A motor sticks out backward through the elbow's sheet cover, and the gap round it lets in spatter and grinding dust. Close that gap.

All sizes are from the motor's axis. The window in the cover is 66 wide and reaches from 32.6 below to 32.9 above. Just behind the cover the motor is eight-sided, 58.2 across its main flats, with its corners cut by 16.8. That section is 34 long. Behind it the encoder's plug stands 32 above the axis, and its lead runs up to a connector on the cover. A cast ledge lies 39 below the axis, and a connector's flange begins 39.4 above it.

The motor is shifted up or down by as much as 2 mm when its belt is tensioned. The cover has to come off for service without special tools. It is in two halves, which come off sideways; one of them must first be drawn 15 back. Nothing loads this part, but it sits near the welding and sees warm air from the motor. One per robot, 400 a year.

The seal has to follow a motor that moves and still come off by hand. Closed-cell EPDM foam does both, and needs only laser cutting from sheet.

The eight-sided hole is 56.2 across, 2 less than the motor. The foam therefore grips by about 1 mm on each side and holds itself, with no screws or glue. At 10 thick it stays square on the motor and lies against the outside of the cover.

The outline is 78 wide and reaches 38.6 below the axis and 37.9 above. That overlaps the window by 5 to 6 mm all round, so at least 3 is left after a 2 mm shift. It also just fits between the ledge and the connector, and gives there by up to 1.5 mm when the motor is shifted. For service it is slid back along the eight-sided section before the cover is removed: it has 24 mm to go there, and the cover needs 15. The encoder's lead keeps the closed ring from coming right off. To renew it, undo the encoder's plug; that also cuts the encoder's battery supply, so the axis's zero must be set again afterwards.

The part in FreeCAD (millimetres):

```python
"""Motor collar. The motor's axis is at x = 0, y = -81.94, and +y is up; the face z = 10 lies against the cover."""

import math
import FreeCAD as App
import Part
from FreeCAD import Vector


def octagon(size, corner):
    a, b = size / 2, size / 2 - corner
    return [(a, -b), (a, b), (b, a), (-b, a), (-a, b), (-a, -b), (-b, -a), (b, -a)]


MOTOR_400_FRAME = 60
J4_BELT = (5, 75, 36, 48)  # pitch, teeth, small, large


def belt_span(belt):
    """Distance between the two pulleys' axes."""
    pitch, teeth, small, large = belt
    step, free = (large - small) * pitch / math.tau, (teeth - (small + large) / 2) * pitch
    return (free + math.sqrt(free**2 - 8 * step**2)) / 4


J4_MOTOR_AT = (0, -belt_span(J4_BELT))
BRACKET_SEAT = -121
COVER_FOOT, COLLAR_THICK = BRACKET_SEAT + 0.5, 10  # a foam collar grips the J4 motor's brake, and lies against the elbow's cover

piece = Part.makeBox(78, -44 - COVER_FOOT, COLLAR_THICK, Vector(-39, COVER_FOOT, 0))
corners = [e for e in piece.Edges if e.BoundBox.ZLength > COLLAR_THICK / 2]
piece = piece.makeFillet(4, corners)

points = [Vector(u + J4_MOTOR_AT[0], v + J4_MOTOR_AT[1], 0) for u, v in octagon(0.97 * MOTOR_400_FRAME - 2, 0.28 * MOTOR_400_FRAME)]
window = Part.Face(Part.makePolygon(points + points[:1])).extrude(Vector(0, 0, COLLAR_THICK))

result = piece.cut(window)
Part.show(result)
```
